As a prosthetic knee bends, the damper's rod pushes oil aside. This part yields to that oil in a small side bore and presses it back.

- Bore: 11 mm, hard-anodised aluminium. A cover closes it below, and the seal's lead-in cone reaches 0.9 mm up from the cover.
- Oil below at 1.7 to 4 bar, vented air above.
- Travel: it stands 8 mm off the cover with the knee straight and rises 14.7 mm more. As oil is lost or cools it may sink until it rests on the cover.
- Spring above: 10 mm outside, 7.8 mm inside, 16 to 36 N.
- Seal: O-ring 8.5 × 1.5.
- For filling, a tool must draw it up through an M4 hole in the bore's roof, on the axis.
- 400 a year.

Loads are small, so the choice rests on sliding and ease of turning: free-cutting brass, which runs well on the anodised bore. The body is 10.92 mm across and 8 mm long, with 0.08 mm of play.

The O-ring's groove is 2.1 mm wide and 8.5 mm across at its bottom. In the 11 mm bore that leaves 1.25 mm for a 1.5 mm cord, a squeeze of 0.25 mm. The groove starts 3 mm above the oil face, so even when the piston rests on the cover the seal stays above the lead-in cone and keeps its squeeze.

On top, a nose 7.4 mm across and 3 mm high centres the spring with 0.2 mm a side. It is tapped M3, 6 mm deep. An M3 rod passes through the M4 hole in the roof and lifts the piston while the damper is filled. The thread is blind, so oil cannot leak through it.

The part in FreeCAD (millimetres):

```python
"""Accumulator piston."""

import FreeCAD as App
import Part
from FreeCAD import Vector

PISTON_PLAY = 0.08
ACCU_D = 11
ACCU_L = 8
ACCU_NOSE = 3
ACCU_NOSE_R = 3.7
ACCU_TAP = 6
ACCU_GROOVE = (3, 2.1, 8.5)
ACCU_R = (ACCU_D - PISTON_PLAY) / 2
ACCU = [(ACCU_NOSE_R - 0.3, ACCU_L + ACCU_NOSE), (ACCU_NOSE_R, ACCU_L + ACCU_NOSE - 0.3), (ACCU_NOSE_R, ACCU_L), (ACCU_R - 0.2, ACCU_L), (ACCU_R, ACCU_L - 0.2), (ACCU_R, 0)]
THREADS = {2: (1.6, 0.4), 2.5: (2.05, 0.45), 3: (2.5, 0.5), 4: (3.3, 0.7), 5: (4.2, 0.8), 8: (6.8, 1.25)}


def outline(points):
    return Part.Face(Part.makePolygon([Vector(x, 0, z) for x, z in points + points[:1]]))


def to_axis(points):
    """The half section of a solid round piece with that outside."""
    return outline([(0, points[0][1])] + points + [(0, points[-1][1])])


def groove(z, width, bottom, mouth):
    return outline([(bottom / 2, z), (mouth / 2, z), (mouth / 2, z + width), (bottom / 2, z + width)])


def tapped_hole(d, depth):
    """Blind, down from z = 0: the thread, and the core hole two pitches deeper."""
    core, pitch = THREADS[d]
    core_depth = depth + 2 * pitch
    thread = Part.makeCylinder(d / 2, depth, Vector(0, 0, -depth))
    return thread.fuse(Part.makeCylinder(core / 2, core_depth, Vector(0, 0, -core_depth))).removeSplitter()


piston = to_axis(ACCU).revolve(Vector(0, 0, 0), Vector(0, 0, 1), 360)
piston = piston.cut(groove(*ACCU_GROOVE, ACCU_D).revolve(Vector(0, 0, 0), Vector(0, 0, 1), 360))
piston = piston.cut(tapped_hole(3, ACCU_TAP).translated(Vector(0, 0, ACCU_L + ACCU_NOSE)))

result = piston.removeSplitter()
Part.show(result)
```
